A chain idler in a trailer dolly turns on an M16 bolt between two plates. An adjusting screw pushes it against the chain. This part sits on the bolt and takes the screw's push.

Requirements, measured from the inner plate's face and from the bolt's axis:

1. It fills the space from the plate to the idler's inner ring, 44 mm away, and is clamped between them. The ring is 24 mm outside.
2. The M10 screw, 70 mm long under its head, points at the bolt's axis, 32 mm from the plate. It runs in a fixed threaded bar that lies 48 to 60 mm from the axis when the chain is new.
3. The idler then moves 22 mm away from the bar as the chain wears, in slots that lie 9.7° off the screw's line, so the screw ends up pointing 3.7 mm beside the axis. The screw must follow all the way.
4. Push: up to 10.2 kN, with a worn chain.
5. From 39 mm outward, the chain passes 28 mm from the axis.
6. Splashed with water; 600 a year.

The screw needs a flat to push on and the bolt needs a spacer. One piece of 30 mm square S235 bar gives both: sawn to 44 mm, drilled through at 16.5, tumbled and zinc plated.

The width comes from the screw's reach. Its tip rests 15 mm from the axis, so its head starts at 85. After 22 mm of travel, the head is at 63, still 3 mm clear of the bar. The tip then pushes 3.7 mm beside the axis and reaches 8.1 mm from the middle of the flat, which is 15 mm to either side. A bar of 20 mm square would put the tip at 10 and the head at 58, and the bar would stop it short.

The corners reach 21 mm from the axis, 7 inside the chain's path. At 10.2 kN, the screw's 8.8 mm tip presses with 168 MPa, below the steel's 235, so it needs no hardening.

All four sides are alike, so the block can't go on wrongly.

The model, in build123d:

```python
"""Idler block. It stands on the inner plate's face, z = 0, with the bolt's axis as z. The adjusting screw bears on one of its four sides."""

from build123d import *

BASE = (Align.CENTER, Align.CENTER, Align.MIN)
PLATE = 5
INNER_X, OUTER_X = 337, 442  # inboard faces of the side plates
UNIT_X = (INNER_X + PLATE, OUTER_X + PLATE)
ROW_X = (394, 422)  # inner row: front and rear chains; outer row: middle chain
IDLER_W = 16
IDLER_BOLT_HOLE = 16.5
BLOCK_W, BLOCK_LENGTH = 30, ROW_X[0] - IDLER_W / 2 - UNIT_X[0]

with BuildPart() as block:
    Box(BLOCK_W, BLOCK_W, BLOCK_LENGTH, align=BASE)
    Hole(IDLER_BOLT_HOLE / 2)

result = block.part
```
